- Job: one of four long members of the floor frame of a cleanroom air shower. A side box stands on two of them.
- Datum: the middle of the member, on the line of its box studs.
- Ends: it joins two cross bars, 2 mm thick, whose facing edges are 1860 mm apart. Tops must be level.
- Box: held by M6 studs that point up at 0 and ±850 mm.
- Floor: M10 anchors at ±780 mm on the same line. The building floor is level and carries the member along its whole length, so nothing may stick out below.
- Room: the box's edge lies 30 mm from the stud line on one side; the other side is free for 100 mm.
- Load: a quarter of a cabinet of up to 650 kg.
- 480 a year; wet wiping nearby.

The floor carries this member everywhere, so it needs no bending stiffness. A quarter of 650 kg is about 1590 N, and over 60 x 1860 mm that presses with only 0.014 MPa. A flat strip will do.

I cut it by laser from 2 mm stainless 304: the same thickness as the cross bars, so the butt welds can be ground flush, and a grade that stands wet wiping.

It is 60 wide, with the stud line in the middle. That uses the whole 30 mm up to the box's edge, and the strip can be laid either way round.

The three stud holes are 6 mm, for press-in studs whose heads end flush with the underside. The two anchor holes are 11 mm, which gives an M10 anchor 1 mm of play. All five holes are cut in the same pass as the outline, so their positions need no marking out.

The model, in OpenSCAD:

```openscad
// Base runner.

$fn = 96;

DEPTH = 2000;
BASE_T = 2;
RUNNER_W = 60;
BASE_STUD_Y = [-850, 0, 850];
ANCHOR_Y = [-780, 780];
ANCHOR_D = 11;
FRAME_D = 70;
eps = 0.01;

module holes(places, d, depth) {
    for (p = places)
        translate([p[0], p[1], -eps])
            cylinder(d = d, h = depth + 2 * eps);
}

difference() {
    translate([-RUNNER_W / 2, -(DEPTH - 2 * FRAME_D) / 2, 0])
        cube([RUNNER_W, DEPTH - 2 * FRAME_D, BASE_T]);
    holes([for (y = BASE_STUD_Y) [0, y]], 6, BASE_T);
    holes([for (y = ANCHOR_Y) [0, y]], ANCHOR_D, BASE_T);
}
```
